Design the main body of a tapping chuck, 1,500 a year, with an HSK-A63 shank to DIN 69893-1 and an M18x1 coolant port. Distances run forward from the spindle face. An 18.99 mm journal slides in it from 28.5 mm on, floating 0.5 mm and 1 degree each way. It takes 42 Nm through three shoes at 40 mm, 10 mm round and 9.46 mm across their flanks, narrowing outward to 9.28 mm. Midway between them, 4 mm pins stand out of the journal to 14.8 mm radius, in rubber cushions 10.2 x 6.7 x 2.8 mm. Outside sit a sleeve (bore 30 mm, from 31.5 to 48.5 mm), a ring (bore 28 mm, to 53.5 mm) and a 2 mm snap ring centred at 52.5 mm. A coolant pipe, head 9.92 x 4 mm and stem 3.95 mm, lies with its head from 21.5 to 25.5 mm and may weep; the shoes run in grease.

The taper must be hard and the core tough, so I turn the body from 16MnCr5 bar, mill it, case harden it and grind it. At 1,500 a year a forging die isn't worth its cost.

The shoes sit in windows 10.3 by 9.8 mm, wide enough for one degree of turn each way. Each pin passes a slot 5 mm long along the axis, which stops it after 0.5 mm. The slot is 5.4 mm across, so its end walls have 0.4 mm of flat; the pin moves sideways by 0.19 mm at most and keeps its full travel. The nests above are 9.6 by 6.5 mm, so the cushions go in under preload.

Grooves for 1 mm O-rings lie on both sides of the windows, under the sleeve. A larger groove in the bore takes the O-ring that closes the grease chamber at the rear. Behind it, a 2 mm drain through the neck lets weeping coolant out before pressure can build on the journal.

The part in build123d (millimetres):

```python
"""Body."""

from math import cos, radians, sin, sqrt, tan
from build123d import *

EDGE, CHAMFER, ROOT_R = 0.4, 0.6, 0.5  # edge break, chamfer, root radius of grooves in hardened pieces
LEAD, LEAD_L = 0.4, 1.1  # 20 degree lead-in for O-rings
PLAY = 0.05  # sleeve and front ring on their seats
BIG_GLAND = 1.2
BIG_GLAND_W = 2
GLAND = 0.75
GLAND_W = 1.4
TAPER_D, TAPER_AT, TAPER_L, TAPER_RATE = 48.01, 6.3, 32, 9.98
UNDERCUT_D, UNDERCUT_W = 47.4, 2.5
FLANGE_D, FLANGE_L = 63, 26
VEE_AT, VEE_ROOT_D, VEE_ROOT_W, VEE_ANGLE, ROLLER_D, OVER_ROLLERS = 18, 55, 3.75, 30, 7, 72.3
GROOVE_R = 1.1  # root of the gripper groove, and the snap ring's groove
HOLLOW_D, HOLLOW_FLOOR, HOLLOW_R = 34, 10, 1.2
CHAMBER_D, CHAMBER_R, GRIP_D, GRIP_AT, GRIP_ANGLE = 40, 8, 37, 18.13, 30  # clamping shoulder
KEY_W, KEY_DEPTHS, KEY_FLANK, KEY_FLARE, KEY_FLARE_R = 12.54, (10, 6), 20, 10, 3
SLOT_WIDTHS, SLOT_FLOOR, SLOT_START, FLOOR_R = (18, 16), 26.5, 5, 1
NOTCH_AT, NOTCH_R = 20, 8
CROSS_D, CROSS_AT, CROSS_SINK = 7.5, 9, 9
CHIP_D, CHIP_AT, CHIP_DEPTH = 10, 7, 5  # data chip pocket
PORT_D, PORT_PITCH, PORT_THREAD_END, PORT_FLOOR = 18, 1, 20, 21.5  # M18x1 for the coolant tube
NECK_D, NECK_END, NECK_R = 32, 31.5, 0.8
SLEEVE_L = 17
SLEEVE_BORE, SLEEVE_SEALS = 30, (32.6, 46)
RING_BORE = 28
RING_L = 5
SNAP_WIRE = 2
BODY_END, BEVEL_L, BEVEL_ANGLE, BEVEL_R = 58, 2.7, 25, 0.6
GUIDE_D = 19
GUIDE_FLOOR = 27.5
RELIEF_D = 20.2
RELIEF_W = 2.5
REAR_SEAL_AT, DRAIN_D = 31, 2  # the greased chamber ends at this seal; the room behind it drains through the neck
FLOAT = 0.5
BALLS = 3
BALL_AT = 40
WINDOW_L, WINDOW_W, WINDOW_R = 10.3, 9.8, 3.2  # the shoes cross their windows by the twist
PIN_D = 4
NEST_L, NEST_W, NEST_AT, STOP_W = 9.6, 6.5, 10.8, 5.4
PIPE_HOLE = 4.3
PIPE_HEAD_D = 10
PIPE_HEAD_L = 4
SEAT_D, SPIGOT_D = SLEEVE_BORE - PLAY, RING_BORE - PLAY
RING_AT = NECK_END + SLEEVE_L
SEAT_END = RING_AT - 0.2
SNAP_AT = RING_AT + RING_L - SNAP_WIRE / 2
BEVEL_D = SPIGOT_D - 2 * BEVEL_L * tan(radians(BEVEL_ANGLE))
VEE_APEX_D = OVER_ROLLERS - ROLLER_D - ROLLER_D / sin(radians(VEE_ANGLE))
VEE_W = (FLANGE_D - VEE_APEX_D) * tan(radians(VEE_ANGLE))
VEE_KNEE_D = VEE_APEX_D + VEE_ROOT_W / tan(radians(VEE_ANGLE))
CHAMBER_END = -sqrt(CHAMBER_R**2 - (CHAMBER_R - (CHAMBER_D - HOLLOW_D) / 2) ** 2)
DRAIN_AT = GUIDE_FLOOR + RELIEF_W / 2
STOP_L = PIN_D + 2 * FLOAT


def taper_d(z):
    return TAPER_D + (z + TAPER_AT) / TAPER_RATE


def grip_z(d):
    """The clamping shoulder inside the taper, at diameter d."""
    return -GRIP_AT + (d - GRIP_D) / 2 * tan(radians(GRIP_ANGLE))


def turn(*corners, mode=Mode.ADD):
    """Revolves a section given as (diameter, z) corners."""
    with BuildSketch(Plane.XZ) as section:
        Polygon(*[(d / 2, z) for d, z in corners], align=None)
    revolve(section.sketch, Axis.Z, mode=mode)


def recess(d0, d1, z, width, root=0):
    """Cuts a groove or bore from diameter d0 to its floor at d1, from z onward."""
    with BuildSketch(Plane.XZ) as section:
        with Locations(((d0 + d1) / 4, z + width / 2)):
            Rectangle(abs(d1 - d0) / 2, width)
        if root:
            fillet(section.vertices().group_by(Axis.X)[-1 if d1 > d0 else 0], root)
    revolve(section.sketch, Axis.Z, mode=Mode.SUBTRACT)


def rims(piece, *corners):
    """The circular edges at the given (diameter, z) corners."""
    return [e for e in piece.edges().filter_by(GeomType.CIRCLE)
            if any(abs(2 * e.radius - d) + abs(e.arc_center.Z - z) < 1e-3 for d, z in corners)]


def radial(angle, r, z):
    """A plane r from the axis that faces outward; its x runs along the axis."""
    out = Vector(cos(radians(angle)), sin(radians(angle)), 0)
    return Plane(out * r + Vector(0, 0, z), x_dir=(0, 0, 1), z_dir=out)


NEAR, FAR, TOP, BOTTOM = 270, 90, 180, 0
DRIVE_ANGLES = [TOP + k * 360 / BALLS for k in range(BALLS)]
CUSHION_ANGLES = [a + 180 for a in DRIVE_ANGLES]


def floored_cutter(outline, height):
    """The room that an end mill with a corner radius leaves above an outline."""
    with BuildPart() as cutter:
        extrude(outline, height)
        fillet(cutter.faces().sort_by(Axis.Z)[0].edges(), FLOOR_R)
    return cutter.part


def key_outline():
    """A drive slot seen along the axis, on the +y side: parallel flanks that flare outward."""
    reach = 8
    flank, tip = (KEY_W / 2, KEY_FLANK), (KEY_W / 2 + reach, KEY_FLANK + reach * tan(radians(KEY_FLARE)))
    half = [(KEY_W / 2, HOLLOW_D / 4), flank, tip, (tip[0], FLANGE_D / 2)]
    with BuildSketch() as outline:
        Polygon(*half, *[(-x, y) for x, y in reversed(half)], align=None)
        fillet(outline.vertices(), KEY_FLARE_R)
    return outline.sketch


with BuildPart() as body:
    turn((0, -TAPER_L), (taper_d(-TAPER_L), -TAPER_L), (taper_d(0), 0), (FLANGE_D, 0), (FLANGE_D, FLANGE_L),
         (NECK_D, FLANGE_L), (NECK_D, NECK_END), (SEAT_D, NECK_END), (SEAT_D, SEAT_END), (SPIGOT_D, SEAT_END),
         (SPIGOT_D, BODY_END - BEVEL_L), (BEVEL_D, BODY_END), (0, BODY_END))
    recess(FLANGE_D, UNDERCUT_D, -UNDERCUT_W, UNDERCUT_W, ROOT_R)
    # gripper groove
    flank = [(FLANGE_D, VEE_W / 2), (VEE_KNEE_D, VEE_ROOT_W / 2), (VEE_ROOT_D, VEE_ROOT_W / 2)]
    turn(*[(d, VEE_AT - w) for d, w in flank], *[(d, VEE_AT + w) for d, w in reversed(flank)], mode=Mode.SUBTRACT)
    fillet(rims(body, *[(VEE_ROOT_D, VEE_AT + s * VEE_ROOT_W / 2) for s in (-1, 1)]), GROOVE_R)
    fillet(rims(body, (NECK_D, FLANGE_L)), NECK_R)
    fillet(rims(body, (BEVEL_D, BODY_END)), BEVEL_R)
    # hollow for the spindle's fingers
    with BuildSketch(Plane.XZ):
        with BuildLine():
            rear = Polyline((0, -TAPER_L), (HOLLOW_D / 2, -TAPER_L), (HOLLOW_D / 2, grip_z(HOLLOW_D)),
                            (CHAMBER_D / 2, grip_z(CHAMBER_D)), (CHAMBER_D / 2, CHAMBER_END))
            blend = TangentArc(rear @ 1, (HOLLOW_D / 2, 0), tangent=(0, 1))
            Polyline(blend @ 1, (HOLLOW_D / 2, HOLLOW_FLOOR), (0, HOLLOW_FLOOR), rear @ 0)
        make_face()
    revolve(axis=Axis.Z, mode=Mode.SUBTRACT)
    fillet(rims(body, (HOLLOW_D, HOLLOW_FLOOR)), HOLLOW_R)
    # coolant port, seat of the pipe, guide bore with its grinding relief
    recess(0, PORT_D, HOLLOW_FLOOR, PORT_THREAD_END - HOLLOW_FLOOR)
    recess(0, PORT_D - PORT_PITCH, PORT_THREAD_END, PORT_FLOOR - PORT_THREAD_END)
    recess(0, PIPE_HEAD_D, PORT_FLOOR, PIPE_HEAD_L)
    recess(0, PIPE_HOLE, PORT_FLOOR, GUIDE_FLOOR - PORT_FLOOR)
    recess(0, GUIDE_D, GUIDE_FLOOR, BODY_END - GUIDE_FLOOR)
    recess(0, RELIEF_D, GUIDE_FLOOR, RELIEF_W, ROOT_R)
    recess(0, GUIDE_D + 2 * BIG_GLAND, REAR_SEAL_AT, BIG_GLAND_W)
    chamfer(rims(body, (taper_d(-TAPER_L), -TAPER_L), (HOLLOW_D, -TAPER_L)), CHAMFER)
    chamfer(rims(body, (FLANGE_D, 0), (FLANGE_D, FLANGE_L), (SEAT_D, SEAT_END), (PIPE_HEAD_D, PORT_FLOOR)), EDGE)
    turn((GUIDE_D, BODY_END - LEAD_L), (GUIDE_D + 2 * LEAD, BODY_END), (GUIDE_D, BODY_END), mode=Mode.SUBTRACT)
    for z in SLEEVE_SEALS:
        recess(SLEEVE_BORE, SLEEVE_BORE - 2 * GLAND, z, GLAND_W)
    with Locations((0, 0, SNAP_AT)):
        Torus((RING_BORE - SNAP_WIRE) / 2 + GROOVE_R, GROOVE_R, mode=Mode.SUBTRACT)
    # drive slots, flange slots and cross holes, near and far
    for side, depth, width in zip((NEAR, FAR), KEY_DEPTHS, SLOT_WIDTHS):
        with Locations(Plane((0, 0, depth - TAPER_L), x_dir=radial(side, 0, 0).y_dir, z_dir=(0, 0, -1))):
            add(floored_cutter(key_outline().rotate(Axis.Z, 180), depth + 1), mode=Mode.SUBTRACT)
        with BuildSketch(mode=Mode.PRIVATE) as slot:
            SlotOverall(2 * FLANGE_L, width, align=(Align.MIN, Align.CENTER))
        with Locations(radial(side, SLOT_FLOOR, SLOT_START)):
            add(floored_cutter(slot.sketch, FLANGE_L), mode=Mode.SUBTRACT)
        with Locations(radial(side, taper_d(-CROSS_AT) / 2 + 1, -CROSS_AT)):
            CounterSinkHole(CROSS_D / 2, CROSS_SINK / 2 + 1, depth=HOLLOW_D / 4, counter_sink_angle=90)
    # index notch and chip pocket
    with BuildSketch(mode=Mode.PRIVATE) as notch:
        with Locations((0, -NOTCH_AT)):
            SlotOverall(2 * FLANGE_L, 2 * NOTCH_R, align=(Align.MIN, Align.MAX))
    with Locations(radial(FAR, NOTCH_AT, SLOT_START)):
        add(floored_cutter(notch.sketch, FLANGE_L), mode=Mode.SUBTRACT)
    with BuildSketch(mode=Mode.PRIVATE) as chip:
        Circle(CHIP_D / 2)
    with Locations(radial(BOTTOM, FLANGE_D / 2 - CHIP_DEPTH, CHIP_AT)):
        add(floored_cutter(chip.sketch, CHIP_DEPTH + 1), mode=Mode.SUBTRACT)
    # windows for the shoes, nests for the cushions with the pins' stop slots, drain
    with BuildSketch(*[radial(a, GUIDE_D / 4, BALL_AT) for a in DRIVE_ANGLES]):
        RectangleRounded(WINDOW_L, WINDOW_W, WINDOW_R)
    with BuildSketch(*[radial(a, NEST_AT, BALL_AT) for a in CUSHION_ANGLES]):
        SlotOverall(NEST_L, NEST_W)
    with BuildSketch(*[radial(a, GUIDE_D / 4, BALL_AT) for a in CUSHION_ANGLES]):
        SlotOverall(STOP_W, STOP_L, rotation=90)
    extrude(amount=SLEEVE_BORE, mode=Mode.SUBTRACT)
    with Locations(radial(FAR, NECK_D / 2, DRAIN_AT)):
        Hole(DRAIN_D / 2, NECK_D / 4)

result = body.part
```
